Needed: a hub that carries an encoder's glass disc and a small magnet on the end of a motor shaft, turning at up to 4500 rpm. Heights are from the shaft's shoulder, in mm.

- Shaft: stub 7.98 h6, ending at 5.7, with a flat 0.5 deep from 0.7 up. The shoulder is 12 across.
- Disc: 40 outside, 13 bore, 1 thick, underside at 7.5. Its tracks may lie 0.15 off its bore and must be centred on the shaft within 0.005 before it is fixed.
- Magnet: 10 diameter, 2 thick, magnetised across, top level with the disc's. Sensors above read its field, so steel should not surround it.
- The hub must be removable. A key can reach it from one side, at height 2.7.
- Below the disc, keep within 24 diameter.
- 20,000 a year.

Brass C360 doesn't disturb the magnet's field and turns quickly, and every seat is round, so the hub is turned from bar in two chuckings.

The bore is 8 H7, and the foot stands on the shaft's shoulder, which sets the disc's height without a gauge. An M3 set screw at 2.7 bears on the flat; the body is 15 across, so the thread has 3.5 mm of metal and a 4 mm screw ends flush.

A flange 20 across and 1.5 thick supports the glass at 7.5. The spigot above it is 12.6 in the 13 bore. That gives 0.2 mm of movement to every side, enough to bring the tracks true before the glue is cured. The magnet lies in a pocket of 10.06, on a ledge at 6.5. This puts its top at 8.5, level with the disc, and keeps it 0.8 clear of the steel shaft's end.

The model, in CadQuery:

```python
"""Disc hub."""

import cadquery as cq

LEAD_IN = 0.5
HUB_BORE = 8
STUB_Z = 118.8
GLUE = 0.03
BOARD_Z = 129.4
RECEIVER, OPTICAL_GAP = (5, 5, 0.9), 1.2
DISC_BORE = 13
DISC_T = 1
DISC_PLAY = 0.4
HUB_Z, HUB_D, HUB_FLANGE_D, HUB_FLANGE_T, SET_SCREW_Z = STUB_Z, 15, 20, 1.5, 121.5
TURN_MAGNET = (10, 2)
DISC_Z = BOARD_Z - RECEIVER[2] - OPTICAL_GAP - DISC_T


def half_section(points):
    """A closed outline of (radius, z) points, to revolve."""
    return cq.Workplane("XZ").polyline(points).close()


def hub_outlines():
    """(radius, z) of the disc hub: outside from its foot, bore from its top."""
    seat, c = DISC_Z - HUB_Z, 0.3
    top, spigot, pocket, bore = seat + DISC_T, (DISC_BORE - DISC_PLAY) / 2, TURN_MAGNET[0] / 2 + GLUE, HUB_BORE / 2
    floor = top - TURN_MAGNET[1]
    outside = [(HUB_D / 2 - c, 0), (HUB_D / 2, c), (HUB_D / 2, seat - HUB_FLANGE_T), (HUB_FLANGE_D / 2, seat - HUB_FLANGE_T), (HUB_FLANGE_D / 2, seat),
               (spigot, seat), (spigot, top - c), (spigot - c, top)]
    return outside, [(pocket + c, top), (pocket, top - c), (pocket, floor), (bore, floor), (bore, LEAD_IN), (bore + LEAD_IN, 0)]


outside, inside = hub_outlines()
hub = half_section(outside + inside).revolve(360, (0, 0), (0, 1))
set_screw = cq.Workplane("ZX").center(SET_SCREW_Z - HUB_Z, 0).circle(1.5).extrude(HUB_D)  # M3

result = hub.cut(set_screw)
```
